The front of a robot's open cargo bay is a barred grille with five uprights. Three of them also carry a removable cross rail, and those three are this part.
- The foot is welded to a steel deck, the datum for heights.
- At one corner an eave rail rests on the upright, with its underside at 327 mm; all five match. Ribbed plastic plugs for 19 mm square tube close the other four tops and keep rain out.
- Short rungs of 19.05 mm square tube are welded between the uprights, centred at 36.5 and 237.5 mm.
- The cross rail, also 19.05 mm square, lies against the front face, centred at 247 mm. One M6 × 50 bolt with a 1.6 mm washer and a 7 mm lock nut goes through both.
- If the lashings fail, 100 kg at 3 g leans on the five uprights, 150 mm up.
- Outdoors; 120 a year.

I take each upright's share of the loose load as 2,943 / 5 = 589 N. Acting 150 mm up, it bends the foot with 88,000 N·mm. Square tube of 19.05 mm with 1.5 mm walls has a section modulus of about 540 mm³, so the stress is 163 MPa, inside what S235 bears.

The same size as the rungs gives flush faces to weld. It also suits the bolt: two tubes, washer and nut make 46.7 mm, and the M6 × 50 just passes through.

The tube is sawn square to 327 mm. One 6.6 mm hole runs fore and aft through both walls at 247 mm. It lies above the load, where the upright hardly bends, and in the faces that the rungs leave free. Drilling in a jig keeps the three holes in line for the rail. Paint follows the welding.

The part in build123d (millimetres):

```python
"""Drilled post."""

from build123d import *

TUBE = 19.05
TUBE_WALL = 1.5
TUBE_R = 2
CLEAR = {3: 3.4, 4: 4.5, 6: 6.6, 8: 9, 10: 11}
DECK_Z = 468
POST_H = 327
RAIL_Z = 715
length = POST_H
holes = [(RAIL_Z - DECK_Z, CLEAR[6])]
size = TUBE
wall = TUBE_WALL
r = TUBE_R

with BuildPart() as tube:
    with BuildSketch():
        RectangleRounded(size, size, r)
        RectangleRounded(size - 2 * wall, size - 2 * wall, r - wall, mode=Mode.SUBTRACT)
    extrude(amount=length)
    for z, d in holes:
        with Locations((0, 0, z)):
            Cylinder(d / 2, size, rotation=(0, 90, 0), mode=Mode.SUBTRACT)

result = tube.part
```
